Where the left boom of a 40 kg unmanned aircraft crosses the wing, a fairing joins the inner wing, the detachable outer wing and the boom, whose middle lies 52 mm from either wing seam; the wing's chord there is 328 mm inboard and 315 mm outboard, and 60 are needed a year. From the spar's axis, a 38 mm carbon sleeve comes in from inboard with a 35 mm joiner tube inside it, both ending 31 mm outboard of the boom's middle, a 30 mm spar slides into the joiner from outboard, a 20 mm square boom tube runs through 43.5 mm below, and the boom's arms join 184 mm ahead and 260 mm behind. The wing sits 1.5 degrees nose-up to the boom, and the next three places are measured along its chord and square to it. The outer wing latches onto a lock pin with an M6 end, 41 mm ahead and 4.5 mm up, and brings a 5 mm incidence pin 178 mm behind and 3.6 mm down, and a 22 × 9 mm plug 40 mm behind and 1 mm up, while rotors 447 mm ahead and 523 mm behind each lift up to 180 N. Each motor's four leads, up to 4 mm thick, come from the inner wing and run along the boom.

Two hollow bodies cross here and must blend smoothly, with seats for tubes and pins inside. I sinter it in PA12 as one shell with 1.4 mm walls, and paint it.

The worst twist comes from the rear rotor alone: 180 N × 0.523 m = 94 N m. The sleeve's seat is 93 mm long, which gives about 11,100 mm² of glue, and the shear there is 94,000 / (19 × 11,100) = 0.45 MPa. A web 25 mm wide and 50 mm long joins that seat to the boom tube's way. At each end a 6 mm wall holds the tube, with a window on either side for the motor's wires.

On the outboard face, bosses take an M6 heat-set insert for the lock pin and a bush for the incidence pin, and a window holds the plug's socket. The insert's hole is 8 mm wide, since 7 mm would be 1 mm too tight for a common M6 insert, and that leaves 3 mm of the 14 mm boss around it. A 10 mm spigot enters the inner wing's skins. The piece is 444 mm long, so it lies at 48.5 degrees, on the diagonal of the printer's room.

CAD program (FreeCAD, mm):

```python
"""Left boom saddle.

Drawn in the aircraft's axes: x runs to the left wing tip from the aircraft's middle, y aft from midway between the rotors, z up from the ground.
The spar's axis lies at y = -37.8, z = 375. At the end the origin moves to the boom's middle, 37.8 behind and 56.5 below that axis,
and the piece is tipped 48.5 degrees about x, its aft end up, as it lies in the printer.
"""

import math
import FreeCAD as App
import Part
from FreeCAD import Vector

SKIN = 1.0  # wing skins
PRINT_WALL = 1.4
BOND = 0.1  # glue line
PLAY = 0.3  # across a sintered or laser-cut seat; one that is bonded fills with glue
INSIDE = SKIN + 1.5 * BOND  # the spigot lies this far under the skin's outer face
SPAR_Y, CHORD_Z, INCIDENCE = -38, 367, 1.5
WING = App.Placement(Vector(0, SPAR_Y, CHORD_Z), App.Rotation(Vector(1, 0, 0), -INCIDENCE))
ROOT_X = 150
TIP_SEAM_X = 1650
WING_ROOT, WING_OUT = (ROOT_X, -95, 367), (TIP_SEAM_X, -63, 187)  # x, leading edge, chord
WING_FOIL = (0.14, 0.03, 3.0)  # thickness and camber as parts of the chord, trailing edge
SPAR_Z = 8  # the spar's axis lies this far above the chord plane
SLEEVE = (38, 35.2)
SPAR = (30, 27)
JOINER_END = 561
SPIGOT = 10
SIGNAL_PLUG = (22, 9, 12)
LOCK_IN = 10
LOCK_THREAD = 6
WING_LOCK = (-41, 12.5, 14)
PANEL_PIN = (5, 20)
PANEL_PIN_IN = 10
PIN_BUSH = (7, 5)
WING_PIN = (178, 4.4)
WING_PLUG = (40, 9)
BOOM_X = 530
BOOM_HALF = 52  # from the boom's middle to the wing seams
BOOM = [
    (-450, 22, 315, 347, 331, 2.4, 3.2),
    (-330, 25, 315, 357, 333, 2.4, 3.4),
    (-180, 29, 316, 374, 336, 2.5, 3.6),
    (0, 30, 316, 382, 338, 2.6, 3.6),
    (180, 29, 316, 374, 336, 2.5, 3.6),
    (330, 25, 315, 357, 333, 2.4, 3.4),
    (450, 22, 315, 347, 331, 2.4, 3.2),
]
BOOM_FILLET = [(52, 0), (46, 0.5), (40, 2.5), (34, 6), (29, 11), (24, 16), (14, 20), (0, 21)]
ARM_Y = 222  # where an arm meets the saddle
BOOM_TUBE = (20, 1.5)
MOTOR_Z = 318.5
MOUNT_T = 3
SLANT = App.Placement(Vector(0, 0, 0), App.Rotation(Vector(1, 0, 0), 48.5))  # long pieces lie on the diagonal of the printer's room
INSERTS = {3: 5, 6: 8}
INSERT_HOLES = {3: 4, 6: 8}  # diameters that common heat-set inserts need


def eased(rows, count):
    """Rows at even steps along curves that pass through the given ones without overshooting them."""
    steps = [math.hypot(b[0] - a[0], max(abs(v - u) for u, v in zip(a[1:4], b[1:4]))) for a, b in zip(rows, rows[1:])]
    rates = [[(v - u) / h for u, v in zip(a, b)] for a, b, h in zip(rows, rows[1:], steps)]
    slopes = [rates[0], *([2 * p * q / (p + q) if p * q > 0 else 0 for p, q in zip(a, b)] for a, b in zip(rates, rates[1:])), rates[-1]]
    out = []
    for i in range(count):
        s, k = i * sum(steps) / (count - 1), 0
        while k < len(steps) - 1 and s > steps[k]:
            s, k = s - steps[k], k + 1
        t, h = s / steps[k], steps[k]
        out.append([(1 + 2 * t) * (1 - t) ** 2 * a + t * (1 - t) ** 2 * h * p + t * t * (3 - 2 * t) * b + t * t * (t - 1) * h * q
                    for a, b, p, q in zip(rows[k], rows[k + 1], slopes[k], slopes[k + 1])])
    return out


def hull_point(row, angle):
    y, half, bottom, top, mid, above, below = row
    c, s = math.cos(angle), math.sin(angle)
    high, n = (top - mid, above) if s > 0 else (mid - bottom, below)
    r = (abs(c) ** n + abs(s) ** n) ** (-1 / n)
    return Vector(half * r * c, y, mid + high * r * s)


def hull(rows, wall=0.0, count=36, around=36):
    """A smooth body along Y through rows; with wall, the room inside it. A room runs on past a wide end."""
    rows = eased(rows, count)
    grid = [[hull_point(row, 2 * math.pi * k / around) for k in range(around)] for row in rows]
    rings = []
    for i, ring in enumerate(grid):
        before, after = grid[max(i - 1, 0)], grid[min(i + 1, count - 1)]
        points = [p - (after[k] - before[k]).cross(ring[(k + 1) % around] - ring[k - 1]).normalize() * wall for k, p in enumerate(ring)]
        if wall and i in (0, count - 1):
            inward = 1 if i == 0 else -1
            ways = [a - b for a, b in zip(after, before)]
            points = [p + way * ((rows[i][0] - inward * 0.5 - p.y) / way.y) for p, way in zip(points, ways)]
        curve = Part.BSplineCurve()
        curve.interpolate(Points=points, PeriodicFlag=True, Parameters=[float(k) for k in range(around + 1)])
        rings.append(Part.Wire([curve.toShape()]))
    return Part.makeLoft(rings, True, False, False, 8)


def station(root, out, x):
    """Leading edge and chord of a straight-tapered panel at x."""
    t = (x - root[0]) / (out[0] - root[0])
    return root[1] + t * (out[1] - root[1]), root[2] + t * (out[2] - root[2])


def foil_heights(foil, chord, s):
    """Camber and half thickness at the part s of the chord (NACA four-digit)."""
    thick, camber, edge = foil
    half = 5 * thick * (0.2969 * math.sqrt(s) - 0.126 * s - 0.3516 * s ** 2 + 0.2843 * s ** 3 - 0.1036 * s ** 4)
    line = camber * (1 - ((s - 0.4) / (0.4 if s < 0.4 else 0.6)) ** 2)
    return line * chord, half * chord + s * edge / 2


def foil_point(foil, u, x, lead, chord, rise=0.0, grow=0.0, crown=None):
    """u runs from -1 (trailing edge, below) over 0 (leading edge) to 1. A grown section is longer and fuller; crown is what its top gains."""
    s = 1 - math.cos(math.pi * u / 2)
    line, half = foil_heights(foil, chord, s)
    fuller = (grow if u < 0 or crown is None else crown) * math.sin(math.pi * abs(u) * 0.8)
    return Vector(x, lead - 0.7 * grow + s * (chord + 2 * grow), rise + line + math.copysign(half + fuller, u))


def panel(foil, sections, wall=0.0, last=1.0, ruled=False):
    """A wing-like body along X through sections (x, leading edge, chord, rise, grown, crown); with wall, the room inside it, to the part `last` of the chord."""
    wires = []
    for i, sizes in enumerate(sections):
        before, after = sections[max(i - 1, 0)], sections[min(i + 1, len(sections) - 1)]
        at = lambda u, q=sizes: foil_point(foil, u, *q)
        sweep = (at(1, after).y - at(1, before).y) / (after[0] - before[0])
        reach = math.acos(1 - min(last, 1 - wall * math.hypot(1, sweep) / (at(1).y - at(0).y))) * 2 / math.pi
        while at(reach).z - at(-reach).z < 2.7 * wall:
            reach -= 0.002
        points = []
        for k in range(-16, 17):
            u = reach * math.copysign(abs(k / 16) ** 1.15, k)
            normal = (at(u, after) - at(u, before)).cross(at(min(u + 0.002, 1)) - at(max(u - 0.002, -1))).normalize()
            points.append(at(u) - Vector(0, normal.y, normal.z) * (wall / (1 - normal.x ** 2)))
        curve = Part.BSplineCurve()
        curve.interpolate(Points=points, Parameters=[float(k) for k in range(33)])
        wires.append(Part.Wire([curve.toShape(), Part.LineSegment(points[-1], points[0]).toShape()]))
    return Part.makeLoft(wires, True, ruled, False, 8)


def wing(x0, x1, wall=0.0, last=1.0):
    return panel(WING_FOIL, [(x, *station(WING_ROOT, WING_OUT, x)) for x in (x0, x1)], wall, last, True)


def fillet_rows(rows, count, short=0.0):
    """A fillet's rows (x, grown) at even steps, from the inside out, ending `short` before its end face."""
    return [row[:2] for row in eased([(x - short * (k == 0), g) for k, (x, g) in enumerate(rows)][::-1], count)]


def placed(shape, at):
    return shape.transformed(at.toMatrix())


def boom(wall=0.0):
    return hull(BOOM, wall, 16, 24).translated(Vector(BOOM_X, 0, 0))


def boom_blend(wall=0.0):
    half = fillet_rows(BOOM_FILLET, 9, 4 * wall)
    rows = [(BOOM_X - x, g) for x, g in half[:0:-1]] + [(BOOM_X + x, g) for x, g in half]
    sections = [(x, *station(WING_ROOT, WING_OUT, x), 0, g, 0.15 * g) for x, g in rows]
    return placed(panel(WING_FOIL, sections, wall, 0.9 if wall else 1), WING)


FAR = 2500


def block(x0, x1, y0, y1, z0, z1):
    return Part.makeBox(x1 - x0, y1 - y0, z1 - z0, Vector(x0, y0, z0))


def post(d, z0, z1, at):
    """A cylinder on the z axis of a place."""
    return placed(Part.makeCylinder(d / 2, abs(z1 - z0), Vector(0, 0, min(z0, z1))), at)


def seat(d, mouth, floor, at, lead=0.6):
    """A bore on the z axis of a place, with a lead-in at its mouth."""
    way = Vector(0, 0, -1 if floor < mouth else 1)
    cone = Part.makeCone(d / 2 + lead, d / 2 - lead, 2 * lead, Vector(0, 0, mouth), way)
    return [post(d, mouth, floor, at), placed(cone, at)]


def spanwise(y, z, at):
    """A place whose z axis runs along x, so that heights on it are span stations."""
    return at * App.Placement(Vector(0, y, z), App.Rotation(Vector(0, 1, 0), 90))


def slab(width, length, z0, z1, r, at):
    """A plate with round corners."""
    plate = block(-width / 2, width / 2, -length / 2, length / 2, z0, z1)
    corners = [e for e in plate.Edges if e.BoundBox.XLength < 0.01 and e.BoundBox.YLength < 0.01]
    return placed(plate.makeFillet(r, corners), at)


SADDLE_X = (BOOM_X - BOOM_HALF, BOOM_X + BOOM_HALF)
BOOM_TUBE_Z = MOTOR_Z + MOUNT_T + BOOM_TUBE[0] / 2
SADDLE_IN_POWDER = SLANT * App.Placement(Vector(-BOOM_X, 0, -MOTOR_Z), App.Rotation())


def plug_window(size, at, x0, x1, frame):
    return slab(size[1] + PLAY, size[0] + PLAY, x0, x1, 2, spanwise(*at, frame))


def insert_hole(d, top, at, below=3):
    """For a heat-set insert whose face lies at `top` on the place's z axis."""
    return post(INSERT_HOLES[d], top + 3, top - INSERTS[d] - below, at)


JOINER_AT = WING.multVec(Vector(0, 0, SPAR_Z))
PANEL_PIN_OUT = PANEL_PIN[1] - PANEL_PIN_IN


def joint_bosses(face, lock, pin, frame):
    """Behind the face that a detachable panel meets: for the lock pin's insert and the incidence pin's bush."""
    return [
        post(2 * (LOCK_THREAD + 1), face - LOCK_IN - 4, face, spanwise(*lock[:2], frame)),
        post(PIN_BUSH[0] + 5, face - PANEL_PIN_OUT - 3, face, spanwise(*pin, frame)),
    ]


def joint_bores(face, lock, pin, plug, frame):
    return [
        insert_hole(LOCK_THREAD, face, spanwise(*lock[:2], frame), below=4),
        *seat(PIN_BUSH[0] + PLAY, face, face - PIN_BUSH[1], spanwise(*pin, frame), 0.4),
        post(PANEL_PIN[0] + 1, face, face - PANEL_PIN_OUT - 1, spanwise(*pin, frame)),
        plug_window(SIGNAL_PLUG, plug, face - SIGNAL_PLUG[2] - 9, face + 1, frame),
    ]


def tube_way(y0, y1):
    half = (BOOM_TUBE[0] + PLAY) / 2
    return block(BOOM_X - half, BOOM_X + half, y0, y1, BOOM_TUBE_Z - half, BOOM_TUBE_Z + half)


def add_former(body, y0, y1):
    """A wall across the boom, with a window for wires on each side of the tube."""
    body = body.fuse(boom(PRINT_WALL / 2).common(block(BOOM_X - 50, BOOM_X + 50, y0, y1, 0, 500)))
    for x in (BOOM_X - 17.5, BOOM_X + 17.5):
        body = body.cut(block(x - 5, x + 5, y0 - 1, y1 + 1, BOOM_TUBE_Z - 8, BOOM_TUBE_Z + 10))
    return body


def make_boom_saddle():
    (x0, x1), spar = SADDLE_X, spanwise(0, SPAR_Z, WING)
    saddle = boom().fuse([boom_blend(), placed(wing(x0 - SPIGOT, x0 + 1, INSIDE, 0.9), WING)])
    saddle = saddle.cut(boom(PRINT_WALL))
    saddle = saddle.cut(boom_blend(PRINT_WALL))
    saddle = saddle.common(block(0, FAR, -ARM_Y, ARM_Y, 0, FAR))
    for y in (-ARM_Y, ARM_Y - 6):
        saddle = add_former(saddle, y, y + 6)
    saddle = saddle.fuse(post(SLEEVE[0] + 3.4, x0 + 2, x1 - 2, spar))
    saddle = saddle.fuse(block(BOOM_X - 12.5, BOOM_X + 12.5, JOINER_AT.y - 25, JOINER_AT.y + 25, BOOM[3][2] + 0.8, JOINER_AT.z - 12))
    for boss in joint_bosses(x1, WING_LOCK, WING_PIN, WING):
        saddle = saddle.fuse(boss)
    saddle = saddle.removeSplitter()
    bores = [
        *seat(SLEEVE[0] + PLAY, x0 - SPIGOT, JOINER_END + PLAY, spar),
        *seat(SPAR[0] + PLAY, x1, JOINER_END, spar, 1),
        tube_way(-FAR, FAR),
        *joint_bores(x1, WING_LOCK, WING_PIN, WING_PLUG, WING),
        slab(18, 100, x0 - SPIGOT - 1, x0 + 7, 6, spanwise(85, 8, WING)),
        slab(16, 30, x0 - SPIGOT - 1, x0 + 7, 6, spanwise(-48, 5, WING)),
    ]
    for bore in bores:
        saddle = saddle.cut(bore)
    return placed(saddle.removeSplitter(), SADDLE_IN_POWDER)


result = make_boom_saddle()
Part.show(result)
```
